The cradle is the lever that holds up a breaker's toggle until a latch lets it go, after which it swings up by 18.8 degrees; 50,000 are made a year. From its 4 mm pivot pin (x toward the line end, y up, mm), the toggle hangs on a 4.2 pin at (-17.7, 1.1), between links 2.2 apart, and pushes up with as much as 630 N; its knee, with a 5.4 collar, must stop at (-16.5, -15.9), and the latch holds the far end down at y = -6.5, reaching in to x = -38.6 from its own pin at (-43, -11.2). To reset, a 4 mm pin moving from (-29.8, 6.1) to (-36.4, 2.4) must drive the cradle down to 1.1 degrees below its latched place, and the opening contact arm is to be stopped 10.5 below the pivot.

One flat piece can do all these jobs, because every contact lies in the same plane. It is 2 mm thick, leaving 0.1 mm to each link, and is pierced and blanked.

- **Nose:** the end is an arc of 40.2 mm about the pivot. As the cradle swings up, the arc slides past the latch and keeps it open. The latch overlaps the nose by 1.1 mm.
- **Ramp:** its slope follows the reset pin's path as the cradle sees it, so a single push brings the nose below the latch.
- **Lobe:** it meets the knee's collar and stops the toggle just short of straight.
- **Boss:** an arc of 10.5 mm round the pivot stops the contact arm.

The latch takes 630 x 17.7 / 39.7 = 280 N. Behind the ramp, 11 mm from the latch's hold, the lever is only 4.25 mm deep, and bending there reaches 280 x 11 / (2 x 4.25² / 6) = about 510 MPa. That and the sliding faces call for case-hardened 16MnCr5, with rounded inside corners.

The part in build123d (millimetres):

```python
"""Cradle."""

from math import atan2, cos, degrees, dist, radians, sin, sqrt
from build123d import *

CRADLE_T = 2
PIN_D = 4
PIN_PLAY = 0.1
ARM_PIN = (97, 17.5)
LINK_PIN = (92.3, 51.1)
CRADLE_PIN = (110, 50)
HANDLE_PIVOT = (88, 34.5)
LATCH_PIN = (67, 38.8)
LINK_L = 17
COLLAR_D = 5.4
SHOULDER_D = 4.2
STOP_R = 10.5
LEAN = 18
RESET_PIN = (-8.2, 21.5)
LATCH_Y = 43.5
LATCH_OFFSET = 3.3
OFF = 36
TRIPPED = 17
TRIP = -18.8
DIP = 1.1


def turned(point, angle, origin=(0, 0)):
    """A point of a piece that stands at origin, turned by angle."""
    c, s = cos(radians(angle)), sin(radians(angle))
    return origin[0] + c * point[0] - s * point[1], origin[1] + s * point[0] + c * point[1]


def heading(a, b):
    return degrees(atan2(b[1] - a[1], b[0] - a[0]))


def offset_of(point, origin):
    return point[0] - origin[0], point[1] - origin[1]


TOGGLE_SPAN = dist(ARM_PIN, LINK_PIN) / 2
KNEE = turned((TOGGLE_SPAN, sqrt(LINK_L**2 - TOGGLE_SPAN**2)), heading(ARM_PIN, LINK_PIN), ARM_PIN)
PIN_HOLE = PIN_D + PIN_PLAY


def outline(corners, radius=0.8, mode=Mode.ADD):
    """Sketch a polygon with round corners; a third number is that corner's own radius."""
    with BuildSketch(mode=Mode.PRIVATE) as shape:
        Polygon(*[c[:2] for c in corners], align=None)
        for x, y, *own in corners:
            if r := own[0] if own else radius:
                fillet(shape.vertices().sort_by_distance((x, y, 0))[0], r)
    face = shape.face()
    add(face if face.normal_at().Z > 0 else -face, mode=mode)


def holes(points, d):
    with Locations(*points):
        Circle(d / 2, mode=Mode.SUBTRACT)


NOSE_X = LATCH_PIN[0] + LATCH_OFFSET  # far enough beside the pin to tip the latch even when dry
NOSE_R = dist((NOSE_X, LATCH_Y), CRADLE_PIN)  # the cradle's end is an arc about its pin, so that it keeps the latch open while tripped

top, lobe = LATCH_Y - CRADLE_PIN[1], KNEE[0] + COLLAR_D / 2 - CRADLE_PIN[0]
start, end = (turned(offset_of(turned(RESET_PIN, handle - LEAN, HANDLE_PIVOT), CRADLE_PIN), -cradle) for handle, cradle in ((TRIPPED, TRIP), (OFF, DIP)))
way = heading(start, end)  # the ramp down which the reset pin drives the cradle, from tripped to past the latch
with BuildPart() as cradle:
    with BuildSketch():
        outline([(-NOSE_R - 1, top, 0), (-NOSE_R - 1, -20.2, 0), (-32.3, -20.2, 1), (-29.7, -9.6, 3.3), (lobe, -11.8, 2), (lobe, -17.6), (-11, -17.6),
                 turned((-6, -STOP_R), 5) + (2,), turned((0, -STOP_R / cos(radians(15))), 20) + (STOP_R,), turned((1.5, -STOP_R), 35) + (1,),  # stops the arm
                 (4.2, 4.3, 4), (-4, 4.3, 4), (-7.5, 2.5, 4), (-21.9, 6.75, 4.2), (-21.9, -2.1, 2.3),
                 turned((-2, PIN_D / 2), way, start) + (2,), turned((0.9, PIN_D / 2), way, end) + (0.6,), turned((0.6, PIN_D / 2 + 3.4), way, end), (-37.2, -4.2, 1.5), (-37.2, top, 0.5)])
        Circle(NOSE_R, mode=Mode.INTERSECT)
        holes([(0, 0)], PIN_HOLE)
        holes([offset_of(LINK_PIN, CRADLE_PIN)], SHOULDER_D + PIN_PLAY)
    extrude(amount=CRADLE_T / 2, both=True)

result = cradle.part
```
